- Closes the round opening over the shoulder joint's screws on a welding robot's lower arm. It comes off when those screws are checked.
- Seat: a flat land in a 177 mm bore, round an opening of about 154 mm.
- Threads in the land: three M3, 7 mm deep, on a 165 mm circle, 120° apart, one of them toward the elbow.
- Behind it: screw heads reach to 1 mm below the land.
- Loads: spatter and the odd knock. The joint has its own seal, so the cover needn't hold water.
- Outside face: nothing may stand proud, because a cable conduit passes over it.
- 300 a year.

With screw heads 1 mm behind the land, the inner face has to be flat, so the cover is a plain disc. It is laser cut from 3 mm 5052 aluminium, which needs no tool and takes paint.

At 176 mm it has 0.5 mm of play all round in its bore and rests on a land about 11 mm wide.

The three holes are countersunk to 6.8 mm, so M3 countersunk heads lie flush under the conduit. The sink is 1.7 mm deep and leaves 1.3 mm of sheet beneath it. An M3 × 8 screw then has about 5 mm of thread in the arm.

CAD program (CadQuery, mm):

```python
"""Shoulder cover."""

import cadquery as cq

CLEAR = 3.4
PLATE_T = 3.04
HUB_COVER_D = 176

result = (
    cq.Workplane("XY")
    .circle(HUB_COVER_D / 2)
    .extrude(PLATE_T)
    .faces(">Z")
    .workplane()
    .polarArray((HUB_COVER_D - 11) / 2, 90, 360, 3)
    .cskHole(CLEAR, 6.8, 90)
)
```
